A person washing in hot, soapy water sits on this part, which rests on two 25 mm tubes; 60,000 are needed a year, at low cost. From the centre of the plan, at the level of the tubes' axes, the tubes run out at 42° either side of the long axis, level from 96 to 184 mm out, and further in one of them rises 14 mm; four closed M6 brass inserts, 14 mm across and 11 mm long, must be held with their faces on the tubes' crowns, 147 mm out, and the feet stand 215 mm along and 193 mm across. It carries 1,335 N, centred or 120 mm towards either end, offers at least 300 x 200 mm to sit on, a hold at each end for a hand of 100 x 30 mm and a place for a 13 to 15 mm hose, sheds water, and has no closed through hole between 8 and 25 mm.

A hollow HDPE shell, blow moulded with a 3 mm skin, gives depth for stiffness at low mould pressure and so low cost. It measures 508 x 304 mm. An HDPE bung, 10 mm across, is welded over the 4.4 mm blow hole in one end, to keep water out of the shell. The raised 352 x 260 mm panel ends 176 mm out, inside the feet.

The top is an arch, lowest in the middle, with twelve drains 6.5 mm wide at the waist. Each end has a 124 x 34 mm hand slot and a notch with a 16.5 mm neck for the hose.

Underneath, two channels take the tubes. A recess clears the risen tube by 1 mm, so that the load goes to the tubes further out. The skin flows round the inserts and into their grooves.

Four pockets with 15° of draft reach up and weld to the sitting skin, 5 mm thick. Without them the skins between drains and slots would bend separately under an off-centre user. Low ridges, 0.5 mm high, roughen the panel.

CAD program (build123d, mm):

```python
"""Seat. z = 0 is the floor, 302 mm below the tubes' axes."""

import math
from build123d import *

SEAT_L, SEAT_W, SEAT_SIDE_R, SEAT_CORNER_R, RIM_R = 508, 304, 1450, 15, 12
SEAT_TOP, SEAT_TOP_R = 336, 800
SEAT_UNDER, SEAT_UNDER_R = 300, 670
SKIN, INNER_R, NOTCH_INNER_R = 3, 2.5, 3.8
PANEL_L, PANEL_W, PANEL_SIDE_R, PANEL_CORNER_R, PANEL_H, PANEL_EDGE_R = 352, 260, 950, 12, 2.5, 2
GRAIN_L, GRAIN_W, GRAIN_H, GRAIN_PITCH = 7.5, 3, 0.5, 8
GRIP_X, GRIP_Y, GRIP_L, GRIP_W, GRIP_CORNER_R, GRIP_EDGE_R = 213, -10, 124, 34, 14, 9  # each slot lies away from its end's notch
NOTCH_X, NOTCH_Y, NOTCH_D, NOTCH_NECK, NOTCH_EDGE_R = 221, 92, 24, 16.5, 6  # takes a G1/2 shower hose, 13 to 15 mm across
SEAM_OUT, SEAM_W = 0.25, 0.6  # the trimmed parting line
DRAINS = [(46, 0), (0, 53), (45, 89), (85, 34)]  # one quarter of the pattern
DRAIN_D, DRAIN_MOUTH_R, DRAIN_DRAFT = 6.5, 4, 2  # too narrow for a finger
RECESS_L, RECESS_W, RECESS_UP, RECESS_R, RECESS_DRAFT = 196, 26, 1, 10, 3  # clears the hump, so that the seat loads the tubes near their bends
BED_EDGE_R, BED_INNER_R = (4, 3.5, 1), (3, 2.5, 2)  # at the recess, the channels and the pockets
TACK_X, TACK_Y, TACK_L, TACK_W, TACK_DRAFT = 142, 64, 94, 40, 15  # tack-offs under the seat's ends, sized at its lowest level
TACK_WELD, TACK_WELD_R, TACK_R = 5, 1.5, 3  # both skins are squeezed into the weld
NECK_D, NECK_OUT, BLOW_HOLE = 11, 0.5, 4.4  # where the air goes in
TUBE_D = 25
SPAN_Z = 302
DIAGONAL = 42
HUMP = 14
SCREW_REACH = 147
INSERT_D = 14
INSERT_L = 11
INSERT_END_R = 2
GROOVE_Z, GROOVE_R, GROOVE_DEPTH = 6.5, 2, 1.5  # the seat's skin flows into the insert's groove and its undrawn knurl
CROWN_Z = SPAN_Z + TUBE_D / 2
ARMS = [DIAGONAL, 180 - DIAGONAL, 180 + DIAGONAL, -DIAGONAL]
SCREWS = [(SCREW_REACH * math.cos(math.radians(a)), SCREW_REACH * math.sin(math.radians(a))) for a in ARMS]
INSERTS = [(x, y, CROWN_Z) for x, y in SCREWS]
UP = (Align.CENTER, Align.CENTER, Align.MIN)
DOWN = (Align.CENTER, Align.CENTER, Align.MAX)


def quarters(points):
    return sorted({(i * x, j * y) for x, y in points for i in (1, -1) for j in (1, -1)})


def arch(z, radius):
    """A drum across the seat whose lowest line lies at height z."""
    return Solid.make_cylinder(radius, 2 * SEAT_W, Plane((0, -SEAT_W, z + radius), x_dir=(0, 0, 1), z_dir=(0, 1, 0)))


def arch_z(x, z, radius):
    return z + radius - math.sqrt(radius**2 - x**2)


def parting_z(x):
    return arch_z(x, (SEAT_TOP + SEAT_UNDER) / 2, (SEAT_TOP_R + SEAT_UNDER_R) / 2)


NECK = Pos(SEAT_L / 2 + NECK_OUT, 0, parting_z(SEAT_L / 2 - RIM_R)) * Rot(0, 90, 0)


def skins(builder):
    """The two large arched faces, the lower one first."""
    return builder.faces().filter_by(GeomType.CYLINDER).sort_by(SortBy.AREA)[-2:].sort_by(Axis.Z)


def barrel(length, width, side_r, inset):
    """An outline with straight ends and bowed sides."""
    with BuildSketch() as plan:
        Rectangle(length - 2 * inset, 2 * width)
        for side in (1, -1):
            with Locations((0, side * (side_r - width / 2))):
                Circle(side_r - inset, mode=Mode.INTERSECT)
    return plan.sketch


def seat_slab(inset):
    """The arched slab with its round rim, hand slots and hose notches."""
    with BuildSketch() as notches:
        with PolarLocations(0, 2), Locations((NOTCH_X, NOTCH_Y)):
            Circle(NOTCH_D / 2 + inset)
            Rectangle(SEAT_L, NOTCH_NECK + 2 * inset, align=(Align.MIN, Align.CENTER))
        fillet([v for v in notches.vertices() if NOTCH_X < abs(v.X) < SEAT_L / 2], RIM_R - inset)
    with BuildPart() as slab:
        with BuildSketch() as plan:
            add(barrel(SEAT_L, SEAT_W, SEAT_SIDE_R, inset))
            fillet(plan.vertices(), SEAT_CORNER_R - inset)
            with PolarLocations(0, 2), Locations((GRIP_X, GRIP_Y)):
                RectangleRounded(GRIP_W + 2 * inset, GRIP_L + 2 * inset, GRIP_CORNER_R + inset, mode=Mode.SUBTRACT)
        extrude(amount=2 * SEAT_TOP)
        add(arch(SEAT_UNDER + inset, SEAT_UNDER_R - inset), mode=Mode.INTERSECT)
        add(arch(SEAT_TOP - inset, SEAT_TOP_R + inset), mode=Mode.SUBTRACT)
        fillet([e for f in skins(slab) for e in f.outer_wire().edges()], RIM_R - inset)
        fillet([e for f in skins(slab) for w in f.inner_wires() for e in w.edges()], GRIP_EDGE_R - inset)
        extrude(notches.sketch, amount=2 * SEAT_TOP, mode=Mode.SUBTRACT)
        fillet(slab.edges(Select.NEW), max(NOTCH_EDGE_R - inset, NOTCH_INNER_R))
    return slab.part


def seat_seam():
    """The parting line round the rim, which runs level beyond the arch."""
    x = SEAT_L / 2 - RIM_R
    with BuildPart() as seam:
        with BuildSketch(Plane.XZ):
            with BuildLine():
                middle = ThreePointArc(*[(k * x, parting_z(k * x)) for k in (-1, 0, 1)])
                PolarLine(middle @ 0, 2 * RIM_R, 180)
                PolarLine(middle @ 1, 2 * RIM_R, 0)
            trace(line_width=SEAM_W)
        extrude(amount=SEAT_W, both=True)
        add(seat_slab(-SEAM_OUT), mode=Mode.INTERSECT)
        add(seat_slab(SKIN / 2), mode=Mode.SUBTRACT)
    return seam.solids().sort_by(SortBy.VOLUME)[-1]


def seat_panel(inset):
    """The raised panel; on the inside of the skin its step is a slope."""
    with BuildPart() as panel:
        with BuildSketch() as pad:
            add(barrel(PANEL_L + inset / 3, PANEL_W, PANEL_SIDE_R, inset / 6))
            fillet(pad.vertices(), PANEL_CORNER_R)
        extrude(amount=2 * SEAT_TOP)
        add(arch(SEAT_TOP - 3 * SKIN, SEAT_TOP_R + 3 * SKIN), mode=Mode.INTERSECT)
        add(arch(SEAT_TOP + PANEL_H - inset, SEAT_TOP_R - PANEL_H + inset), mode=Mode.SUBTRACT)
        if inset:
            chamfer(skins(panel)[-1].edges(), SKIN)
        fillet(skins(panel)[-1].edges(), inset or PANEL_EDGE_R)
    return panel.part


def seat_bed(inset):
    """What is sunk into the underside: a recess for the hump, two tube channels, and the inserts' pockets."""
    with BuildPart() as recess:
        with BuildSketch(Plane.XY.offset(CROWN_Z + HUMP + RECESS_UP + inset)):
            SlotOverall(RECESS_L + 2 * inset, RECESS_W + 2 * inset, rotation=DIAGONAL)
        extrude(amount=-2 * TUBE_D, taper=-RECESS_DRAFT)
        fillet(recess.faces().sort_by(Axis.Z)[-1].edges(), RECESS_R + inset)
    with BuildPart() as channels:
        with Locations(*[Location((0, 0, SPAN_Z), (0, 0, a)) for a in ARMS[:2]]):
            Cylinder(TUBE_D / 2 + inset, SEAT_L, rotation=(0, 90, 0))
    with BuildPart() as pocket:
        with Locations((0, 0, INSERT_L + inset)):
            Cylinder(INSERT_D / 2 + inset, 2 * INSERT_L, align=DOWN)
        fillet(pocket.faces().sort_by(Axis.Z)[-1].edges(), INSERT_END_R + inset)
        with Locations((0, 0, GROOVE_Z)):
            Torus(INSERT_D / 2 + inset + GROOVE_R - GROOVE_DEPTH / (2.5 if inset else 1), GROOVE_R, mode=Mode.SUBTRACT)
    return recess.part, channels.part, [Pos(p) * pocket.part for p in INSERTS]


def seat_tacks(inset):
    """Four pockets in the underside, whose floors weld to the sitting skin and carry it between the drains and the hand slots."""
    lift = PANEL_H - TACK_WELD + inset
    with BuildPart() as tack:
        with BuildSketch(Plane.XY.offset(SEAT_UNDER)), Locations((TACK_X, TACK_Y)):
            SlotOverall(TACK_L + 2 * inset, TACK_W + 2 * inset, rotation=90)
        extrude(amount=parting_z(SEAT_L / 2) - SEAT_UNDER, taper=TACK_DRAFT)
        add(arch(SEAT_TOP + lift, SEAT_TOP_R - lift), mode=Mode.SUBTRACT)
        fillet(tack.faces().sort_by(Axis.Z)[-1].edges(), TACK_R + inset)
        mirror(about=Plane.XZ)
        mirror(about=Plane.YZ)
    return tack.part


def seat_body(inset=0):
    """The seat as a solid; with an inset, the air inside its skin."""
    waist, reach = DRAIN_D / 2 + inset, SEAT_TOP - SEAT_UNDER
    with BuildPart() as seat:
        add(seat_slab(inset))
        add(seat_panel(inset))
        if inset:
            fillet(seat.edges(Select.NEW), SKIN)
        # Drain holes, narrowest at the parting
        with Locations(*[(x, y, parting_z(x)) for x, y in quarters(DRAINS)]), Locations(Rot(0, 0, 0), Rot(180, 0, 0)):
            Cone(waist, waist + reach * math.tan(math.radians(DRAIN_DRAFT)), reach, align=UP, mode=Mode.SUBTRACT)
        fillet([e for f in skins(seat) for w in f.inner_wires() if w.length < 10 * DRAIN_D for e in w.edges()], max(DRAIN_MOUTH_R - inset, INNER_R))
        for hollow, radius in zip(seat_bed(inset), BED_INNER_R if inset else BED_EDGE_R):
            add(hollow, mode=Mode.SUBTRACT)
            fillet(seat.edges(Select.NEW), radius)
        add(seat_tacks(inset), mode=Mode.SUBTRACT)
        rims = seat.edges(Select.NEW)
        fillet([e for e in rims if e.center().Z < SEAT_TOP], INNER_R if inset else TACK_R)
        if inset:
            fillet([e for e in rims if e.center().Z > SEAT_TOP], TACK_WELD_R)
        if not inset:
            with Locations(NECK):
                Cylinder(NECK_D / 2, SKIN, align=DOWN)
    return seat.part


def seat_grain():
    """Low rounded ridges that lie every way, all over the panel."""
    along, across = ((size**2 / 4 + GRAIN_H**2) / (2 * GRAIN_H) for size in (GRAIN_L, GRAIN_W))
    with BuildPart() as ridge:
        with Locations((0, 0, GRAIN_H - along)):
            Torus(along - across, across, rotation=(90, 0, 0))
        split(bisect_by=Plane.XY.offset(-0.1))
    field, radius = barrel(PANEL_L, PANEL_W, PANEL_SIDE_R, GRAIN_L).face(), SEAT_TOP_R - PANEL_H
    grid = [place.position for place in HexLocations(GRAIN_PITCH / 2, PANEL_L // GRAIN_PITCH * 6 // 5, PANEL_W // GRAIN_PITCH).local_locations]
    spots = [p for p in grid if field.is_inside(p) and all(math.dist((p.X, p.Y), hole) > DRAIN_D / 2 + DRAIN_MOUTH_R + GRAIN_PITCH / 2 + 1 for hole in quarters(DRAINS))]
    return [Pos(0, p.Y, SEAT_TOP + SEAT_TOP_R) * Rot(0, -math.degrees(math.asin(p.X / radius)), 0) * Pos(0, 0, -radius) * Rot(0, 0, 37 * k * k) * ridge.part
            for k, p in enumerate(spots)]


with BuildPart() as seat:
    add(seat_body())
    add(seat_body(SKIN), mode=Mode.SUBTRACT)
    add(seat_seam())
    # The blow hole widens inward
    with Locations(NECK):
        Cylinder(BLOW_HOLE / 2, 2 * SKIN, align=DOWN, mode=Mode.SUBTRACT)
    with Locations(NECK * Pos(0, 0, -1.3)):
        Cone(NECK_D / 2, BLOW_HOLE / 2 - 0.3, SKIN + 0.2, align=DOWN, mode=Mode.SUBTRACT)
    add(seat_grain())

result = seat.part
```
